Where a landing leg meets its skid we need a joint. Datum: the point where their axes cross, 13 mm above the ground. The skid is a 16 mm tube with a 0.8 mm wall, level, running through fore and aft. The leg is a 25 mm tube with a 0.5 mm wall, square to the skid and leaning 25° from upright; it ends 10 mm from the datum.

A hard landing puts 140 N up on the skid, 164 mm from the datum. That bends the joint with 23 N m and twists it round the leg with 9.7 N m. A drifting landing drags the skid lengthwise with 50 N, and it must not slip. Stones and wet grass are normal. Builders replace bent skids themselves. 4,000 a year.

I mould it in one piece of PA6-GF30, closed under the skid, so no seam faces the ground. Three side cores form the two seats, which are then bored.

The skid's sleeve is 46 mm long, to spread the bending, and 19.8 mm across, which leaves 3 mm above the ground. The leg sits 29 mm deep.

One saw cut, 0.5 mm wide, runs in the plane of both tubes down to the skid, so the same four M2.5 screws, two fore and two aft, clamp both. The leg's seat is slit on two sides and bored 25.1 mm. The skid's is slit only on top, which closes 0.16 mm of diameter, so it is bored to 16 mm. Undoing the screws frees the skid.

Friction alone shouldn't hold the twist. Four blind rivets at the rear carry 9,700 / (4 x 12.5) = 194 N each.

The model, in CadQuery:

```python
"""Skid tee."""

import math
import cadquery as cq

DRAFT = 1
TUBE_D, TUBE_WALL = 25, 0.5  # the leg
SKID_D = 16
TUBE_PLAY = 0.1  # of a bored seat with two slits, before it is clamped
SKID_BORE = SKID_D
M25_CLEAR = 2.7
SEAT_Z, SEAT_AF, SEAT_H, SEAT_WELL = 2.7, 5.15, 2.1, 6.2  # a seat takes an M2.5 nut or a cap head alike
LUG_R, LUG_H = 4.3, SEAT_Z + SEAT_H
EAR_Y, EAR_FOOT, EAR_RISE = 16.8, (5.4, 5.2), 3.2  # a clamp ear: its screw from the tube's axis, half width and depth of its foot, height of its gussets
SLIT_W, SAW_D = 0.5, 100  # slits are sawn so narrow that the ears meet before they are overstrained
BARREL_R = 14.2
BEAD_R = 14.9
ROOT_BORE = TUBE_D + TUBE_PLAY
RIVET_BOSS = 5.6
RIVET_HOLE = 2.6
BLIND_RIVET_GRIP = 2.3  # tee and tube wall
RIVET_SEAT = TUBE_D / 2 - TUBE_WALL + BLIND_RIVET_GRIP
TEE_TOP, TEE_SHOULDER, TEE_TIP, TEE_STOP = 39, 3, (-6, 7), 10  # along the leg, from the skid's axis
TEE_BEAD, TEE_SLEEVE_R, TEE_SLEEVE_L = 2.5, 9.9, 46
TEE_EARS, TEE_WEB, TEE_SLIT_FROM = (13, 32), 1.6, 1.5  # slit down to the skid
TEE_RIVETS = [(x, angle) for x in (17, 30) for angle in (-40, -140)]  # along and round the leg, at the rear; they take its twist


def tan(angle):
    return math.tan(math.radians(angle))


def taper(r, height, widen=DRAFT):
    """A drafted plug that stands on z = 0 and widens upward."""
    return cq.Workplane(obj=cq.Solid.makeCone(r, r + height * tan(widen), height))


def around_leg(x, y, z, angle):
    """A place that is turned round the leg's axis."""
    return cq.Location((0, 0, 0), (1, 0, 0), angle) * cq.Location((x, y, z))


def placed(part, places):
    """A copy of the part at each place."""
    return cq.Workplane("XY").newObject([part.val().moved(place) for place in places])


def screw_seat():
    """The room of a clamp screw above the middle plane: clearance hole, hexagon seat and the well over it."""
    hole = cq.Workplane("XY").circle(M25_CLEAR / 2).extrude(SEAT_Z, both=True)
    hexagon = (
        cq.Workplane("XY", origin=(0, 0, SEAT_Z))
        .polygon(6, SEAT_AF / math.cos(math.radians(30)))
        .extrude(SEAT_H)
    )
    return hole.union(hexagon).union(taper(SEAT_WELL / 2, 22).translate((0, 0, LUG_H)))


def ear():
    """Both halves of a clamp ear round the screw's axis, before it is slit: it widens and rises towards the barrel, which lies at -y."""
    half, deep = EAR_FOOT
    tip_x, tip_y = LUG_R * math.cos(math.radians(12)), LUG_R * math.sin(math.radians(12))
    above = (
        cq.Workplane("YZ")
        .polyline([(LUG_R, LUG_H), (-1, LUG_H), (-deep, LUG_H + EAR_RISE), (-deep, 2 * LUG_H), (LUG_R, 2 * LUG_H)])
        .close()
        .extrude(half, both=True)
    )
    return (
        cq.Workplane("XY")
        .moveTo(tip_x, tip_y)
        .threePointArc((0, LUG_R), (-tip_x, tip_y))
        .lineTo(-half, -deep)
        .lineTo(half, -deep)
        .close()
        .extrude(LUG_H + EAR_RISE, taper=2 * DRAFT)
        .cut(above)
        .mirror("XY", union=True)
    )


def ear_places(*along, sides=(0, 180)):
    """Ears beside a barrel that lies along X."""
    return [around_leg(x, EAR_Y, 0, side) for x in along for side in sides]


def both_seats():
    seat = screw_seat()
    return seat.union(seat.rotate((0, 0, 0), (1, 0, 0), 180))


def saw_cut(x, y=0):
    """What the slitting saw takes when its centre has come to x, y."""
    return cq.Workplane("XY").center(x, y).circle(SAW_D / 2).extrude(SLIT_W / 2, both=True)


def turned(*points):
    """A profile revolved about X."""
    return cq.Workplane("XY").polyline(points).close().revolve(360, (0, 0, 0), (1, 0, 0))


def sleeve(r):
    """A cylinder along the skid."""
    return cq.Workplane("XZ").circle(r).extrude(TEE_SLEEVE_L / 2, both=True)


def tube_seat(floor, mouth, bore):
    """A seat along X with a lead-in; bore is its diameter at the floor and at the mouth."""
    return turned((floor, 0), (mouth, 0), (mouth, bore[1] / 2 + 0.4), (mouth - 0.6, bore[1] / 2), (floor, bore[0] / 2))


TEE_RIVET_SEATS = [around_leg(x, 0, RIVET_SEAT, angle) for x, angle in TEE_RIVETS]


def tee_room(bore):
    """The leg's seat with its shoulder, and the hollow on each side of the skid's sleeve."""
    inner, floor = TUBE_D / 2 - 1, TEE_SHOULDER + 1
    return (
        turned((floor, 0), (TEE_STOP, 0), (TEE_STOP, inner), (floor, inner - 0.1))
        .cut(sleeve(TEE_SLEEVE_R - 0.3))
        .union(tube_seat(TEE_STOP, TEE_TOP, bore))
    )


def skid_seats(bore):
    """The skid's seat from each end to the middle."""
    seat = tube_seat(0, TEE_SLEEVE_L / 2, bore)
    return seat.rotate((0, 0, 0), (0, 0, 1), 90).union(seat.rotate((0, 0, 0), (0, 0, 1), -90))


def tee_moulding(leg_bore, skid_bore):
    """The leg runs along X and the skid along Y."""
    barrel = turned(
        (TEE_TIP[0], 0),
        (TEE_TOP, 0),
        (TEE_TOP, BEAD_R),
        (TEE_TOP - TEE_BEAD, BEAD_R),
        (TEE_TOP - TEE_BEAD - 0.7, BARREL_R),
        (TEE_SHOULDER, BARREL_R),
        TEE_TIP,
    )
    web = (
        cq.Workplane("XY")
        .center(TEE_EARS[1] / 2, 0)
        .rect(TEE_EARS[1], 2 * EAR_Y)
        .extrude(TEE_WEB, both=True)
    )
    boss = cq.Workplane(obj=cq.Solid.makeCone(RIVET_BOSS / 2 + 1, RIVET_BOSS / 2, 1, pnt=cq.Vector(0, 0, -1)))
    return (
        barrel.union(sleeve(TEE_SLEEVE_R))
        .union(web)
        .union(placed(ear(), ear_places(*TEE_EARS)))
        .union(placed(boss, TEE_RIVET_SEATS))
        .cut(placed(both_seats(), ear_places(*TEE_EARS)))
        .cut(tee_room(leg_bore))
        .cut(skid_seats(skid_bore))
    )


rivet_hole = cq.Workplane("XY").circle(RIVET_HOLE / 2).extrude(3 * BLIND_RIVET_GRIP / 2, both=True)

tee = (
    tee_moulding((ROOT_BORE, ROOT_BORE), (SKID_BORE, SKID_BORE))
    .cut(placed(rivet_hole, TEE_RIVET_SEATS))
    .cut(saw_cut(TEE_SLIT_FROM + SAW_D / 2))
)

result = tee
```
